Design the toothed rim of a 10.33 : 1 worm wheel that runs in an oil bath.

Its worm is hardened steel, with its axis 55 mm away at a right angle, in the rim's middle plane. It has three right-handed starts, axial module 2.6, pressure angle 22.5 degrees, pitch diameter 29.4 and outside 33. Its thread is 4.65 mm thick at the pitch line in the middle of the mesh. The two flanks have different leads, 24.14 and 24.87 mm, so the thread thickens to the right, seen from above with the worm in front. Leave 0.01 mm of play.

The rim goes onto a 46.06 mm seat, up against a 72 mm web 11 mm above the middle plane. The web has six M5 threads on a 61 mm circle and, on the same circle midway between two of them, a hole for a 6 mm pin. The rim must pass a 92 mm bore, and 20 mm is free below the middle plane, screw heads included.

At 140 N m the teeth take 3.5 kN round the wheel and 1.0 kN along its axis. We make 600 a year.

Against a hardened worm that slides all the time, the wheel should be the softer partner that runs in. Phosphor bronze does this, and centrifugally cast tube gives a sound rim with little to turn away.

The ratio with three starts needs 31 teeth. The rim is 91 mm across, which passes the 92 mm bore, and 22 wide. Its throat is hollowed to a 16 mm radius so that the teeth wrap the worm.

Each flank is the envelope of its own worm flank, since the leads differ. The gaps are milled last, with the rim on its hub, so they run true to the bearings. Their roots are round.

At the foot a tooth is 4.6 mm thick. If one tooth takes all the load, the mean shear is 3,500 / (4.6 x 22) = 35 MPa, and its peak is half as high again, about 50.

The 46 mm bore shrinks onto its seat. Six 5.5 mm holes take the screws, with 4 mm of bronze between them and the roots.

The model, in CadQuery:

```python
"""Wheel rim."""

import math
import cadquery as cq


def tan(degrees):
    return math.tan(math.radians(degrees))


CLEARANCE = {5: 5.5, 6: 6.6, 8: 9}
MOUTH = 0.3  # countersink of a hole, a side
EDGE = 0.5
CENTRES = 55
STARTS, TEETH, MODULE, PRESSURE_ANGLE = 3, 31, 2.6, 22.5  # form ZA: the flanks are straight in a section through the worm's axis
WHEEL_PITCH_D = TEETH * MODULE
WORM_PITCH_D = 2 * CENTRES - WHEEL_PITCH_D
AXIAL_PITCH = math.pi * MODULE
LEAD = STARTS * AXIAL_PITCH
LEAD_SPLIT = 0.015
FLANK_LEAD = {side: LEAD * (1 - side * LEAD_SPLIT) for side in (-1, 1)}
BACKLASH = 0.01  # at the pitch circle, 0.85 arcminute; it is set warm, after running in, at the wheel's tightest place
THREAD_T = 4.65
WORM_D = 33
THROAT_D, THROAT_R = 85.6, 16  # the wheel's throat and its arc
ROOT_DEPTH, ROOT_FLARE = 1.13, 0.06  # the round roots of its teeth under the worm's tip, and how much deeper they run out at the faces
HOB_D = WORM_D + 0.4  # how far the generating flank runs on past the worm's tip
DOWEL_D = 6
RIM_D = 91
RIM_HALF = 11
RIM_BORE = 46
RIM_CIRCLE = 61


def flank_z(side, turn, d):
    """Where a flank of the worm's first groove lies at diameter d, so many degrees on from the middle of the mesh."""
    return FLANK_LEAD[side] * turn / 360 + side * (AXIAL_PITCH - THREAD_T + (d - WORM_PITCH_D) * tan(PRESSURE_ANGLE)) / 2


def wheel_flank(side, r, z):
    """The point at radius r and height z on a flank of the gap that faces the worm: the farthest that the thread reaches as the pair rolls through."""
    rolling_r = FLANK_LEAD[-side] * TEETH / STARTS / (2 * math.pi)
    sweep = math.acos((CENTRES - math.sqrt(HOB_D ** 2 / 4 - z ** 2)) / r)

    def reach(swing):
        across = CENTRES - r * math.cos(swing)
        flank = flank_z(-side, math.degrees(math.atan2(z, across)) + side * 180 / STARTS, 2 * math.hypot(across, z)) + side * BACKLASH / 2
        return side * (swing + (flank - r * math.sin(swing)) / rolling_r)

    angle = side * max(reach(sweep * k / 100) for k in range(-100, 101))
    return r * math.sin(angle), -r * math.cos(angle), z


def tooth_gap(z):
    """That gap in the wheel's section at z: two generated flanks and a round root."""
    foot_r = CENTRES - math.sqrt(WORM_D ** 2 / 4 - z ** 2)
    steps = [(k / 9) ** 2.2 for k in range(10)]
    radii = [foot_r + (RIM_D / 2 + 0.4 - foot_r) * step for step in steps]
    left, right = ([cq.Vector(*wheel_flank(side, r, z)) for r in radii] for side in (-1, 1))
    run_on = 4 / 3 * (ROOT_DEPTH + ROOT_FLARE * (z / RIM_HALF) ** 2) / (radii[1] - foot_r)
    root = [left[0], *[flank[0] + (flank[0] - flank[1]) * run_on for flank in (left, right)], right[0]]
    return cq.Wire.assembleEdges([
        cq.Edge.makeSpline(left, parameters=steps),
        cq.Edge.makeLine(left[-1], right[-1]),
        cq.Edge.makeSpline(right, parameters=steps),
        cq.Edge.makeBezier(root),
    ])


# The teeth wrap the worm and bear along 24 mm of line or more. Flanks: 355 MPa at 90 N m and 440 at 140, where the bronze lasts 500.
# Roots: 4.6 thick, 50 MPa of shear at 140 N m, where it lasts 90. They are cut last, on the hub and from its bearing seats, within 0.005 of run-out.
throat = (
    cq.Workplane("XZ")
    .moveTo(THROAT_D / 2 + THROAT_R, 0)
    .circle(THROAT_R)
    .revolve(360, (0, 0, 0), (0, 1, 0))
)
rim = (
    cq.Workplane("XY", origin=(0, 0, -RIM_HALF))
    .circle(RIM_D / 2)
    .circle(RIM_BORE / 2)
    .extrude(2 * RIM_HALF)
    .edges(cq.selectors.RadiusNthSelector(0))
    .chamfer(EDGE)
    .edges(cq.selectors.RadiusNthSelector(-1))
    .chamfer(1)
    .cut(throat)
    .faces("<Z")
    .workplane(origin=(0, 0, -RIM_HALF))
    .polarArray(RIM_CIRCLE / 2, 30, 360, 6)
    .cskHole(CLEARANCE[5], CLEARANCE[5] + 2 * MOUTH, 90)
    .faces("<Z")
    .workplane(origin=(0, 0, -RIM_HALF))
    .pushPoints([(RIM_CIRCLE / 2, 0)])
    .cskHole(DOWEL_D, DOWEL_D + 2 * MOUTH, 90)
)
gap = cq.Solid.makeLoft([tooth_gap((RIM_HALF + 0.2) * k / 6) for k in range(-6, 7)])
gaps = [gap.rotate(cq.Vector(0, 0, 0), cq.Vector(0, 0, 1), 360 * k / TEETH) for k in range(TEETH)]

result = cq.Workplane(obj=rim.val().cut(*gaps).clean())
```
